The lower end of an actuator's steel shaft, Ø55.4, turns through 135° in a Ø56 bore of an anodised aluminium housing and must never touch it. A bearing is wanted between the two, in 11 mm of free shaft length beside an O-ring, where the shaft may be grooved; the side load is at most 2 kN, the air may be warm and damp, and 500 are needed a year.

With only 0.3 mm between steel and bore there is no room for a pressed bush, so the bearing sits in a groove in the shaft. The load is light: 2,000 / (55.9 × 8) = 4.5 MPa. Nylon carries that and does not scratch the housing.

The band is 8 wide and 1.5 thick, turned from PA6 tube to Ø55.9. It stands 0.25 proud of the steel, which keeps the metals apart by that much when it bears on one side.

It has to open over the Ø55.4 shaft to reach its groove, so it is slit. The slit is 5 mm wide because nylon swells in warm, damp air: it lets the band grow by nearly 3 % in length before its ends meet and it jams in the bore.

The part in OpenSCAD (millimetres):

```openscad
// Pinion band.

$fn = 192;

BAND_T = 1.5;
PINION_SLIT = 5;
GUIDE_PLAY = 0.1;
PINION_FOOT_D = 56;
PINION_BAND = [PINION_FOOT_D - GUIDE_PLAY - 2 * BAND_T, PINION_FOOT_D - GUIDE_PLAY, 8];  // inner, outer, height
eps = 0.01;

module plain_ring(inner, outer, height) {
    difference() {
        cylinder(d = outer, h = height);
        translate([0, 0, -eps])
            cylinder(d = inner, h = height + 2 * eps);
    }
}

module split_ring(inner, outer, height, gap) {
    difference() {
        plain_ring(inner, outer, height);
        translate([outer / 4, -gap / 2, -eps])
            cube([outer / 2, gap, height + 2 * eps]);
    }
}

split_ring(PINION_BAND[0], PINION_BAND[1], PINION_BAND[2], PINION_SLIT);
```
